A delivery drone carries one carton on a tray between its legs. Design the tray; 50 a year. Datum: its centre, x along the carton.
- Carton: 330 × 250 mm, 20 kg, slid on from the end, so nothing may stand above the top face. A hard landing doubles the load.
- Two tubes along x support it at y ±85. It is held there by M3 screws from below at x ±148.1.
- A height radar hangs under it by two M3 screws at x 0, y ±32.
- Webbing straps 20 mm wide: two across the carton at x ±88, one lengthwise at y 0, all drawn tight against its sides.
- Rack fittings leave room to y ±160.
- Rain should run off. Weight matters.

I laser-cut a flat 6061 sheet, 346 × 280 × 1.52 mm. That leaves a margin outside the carton for six strap slots of 25 × 3 mm, set right against its sides.

Sixteen windows lighten it and let water through. Between them 28 mm strips lie over the two tubes, and a 30 mm strip down the middle holds the radar. The weakest line runs through the large windows, just past their inner corners. There 122 mm of width remains, and an evenly spread 200 N gives 2.0 N m, or 43 MPa; a hard landing makes it 85 MPa. The windows' corners are rounded by 10 mm.

For a clear top I use standoffs clinched in flush, so that every screw comes from below. Their 4.2 mm holes are drilled.

The model, in CadQuery:

```python
"""Cargo tray."""

import cadquery as cq

CLINCH_HOLE = 4.2
WINDOW_CORNER = 10
LEG_X = 184
LEG_CLAMP_H = 13.5
RAIL_T = 3.42
RAIL_X = LEG_X - LEG_CLAMP_H - RAIL_T  # its inner face
BEARER_YS = (-168, -85, 85, 168)
BLOCK_SCREW_Z = 19
TRAY_L, TRAY_W, TRAY_T, TRAY_CORNER = 346, 280, 1.52, 4
TRAY_WINDOW_XS, TRAY_WINDOW_L, TRAY_WINDOW_ROWS = (-129, -43, 43, 129), 56, ((-108, 22), (-42, 54), (42, 54), (108, 22))
PARCEL = (330, 250, 126)
STRAP_X = 88
STRAP_SLOT_L, STRAP_SLOT_W = 25, 3
ALTIMETER_SPOT = (0, 0)
ALTIMETER_SCREW_Y = 32


def shifted(origin, spots):
    return [(origin[0] + x, origin[1] + y) for x, y in spots]


ALTIMETER_SCREWS = shifted(ALTIMETER_SPOT, [(0, -ALTIMETER_SCREW_Y), (0, ALTIMETER_SCREW_Y)])
TRAY_SCREWS = [(side * (RAIL_X - BLOCK_SCREW_Z), y) for y in BEARER_YS[1:3] for side in (-1, 1)]
TRAY_STANDOFFS = ALTIMETER_SCREWS + TRAY_SCREWS

tray = (
    cq.Workplane("XY")
    .rect(TRAY_L, TRAY_W)
    .extrude(TRAY_T)
    .edges("|Z")
    .fillet(TRAY_CORNER)
)

for y, wide in TRAY_WINDOW_ROWS:
    windows = (
        cq.Workplane("XY")
        .pushPoints([(x, y) for x in TRAY_WINDOW_XS])
        .rect(TRAY_WINDOW_L, wide)
        .extrude(TRAY_T)
        .edges("|Z")
        .fillet(WINDOW_CORNER)
    )
    tray = tray.cut(windows)

slots = (
    cq.Workplane("XY")
    .rarray(2 * STRAP_X, PARCEL[1] + STRAP_SLOT_W, 2, 2)
    .slot2D(STRAP_SLOT_L, STRAP_SLOT_W)
    .extrude(TRAY_T)
)
side_slots = (
    cq.Workplane("XY")
    .rarray(PARCEL[0] + STRAP_SLOT_W, 1, 2, 1)
    .slot2D(STRAP_SLOT_L, STRAP_SLOT_W, 90)
    .extrude(TRAY_T)
)
screw_holes = (
    cq.Workplane("XY")
    .pushPoints(TRAY_STANDOFFS)
    .circle(CLINCH_HOLE / 2)
    .extrude(TRAY_T)
)

result = tray.cut(slots).cut(side_slots).cut(screw_holes)
```
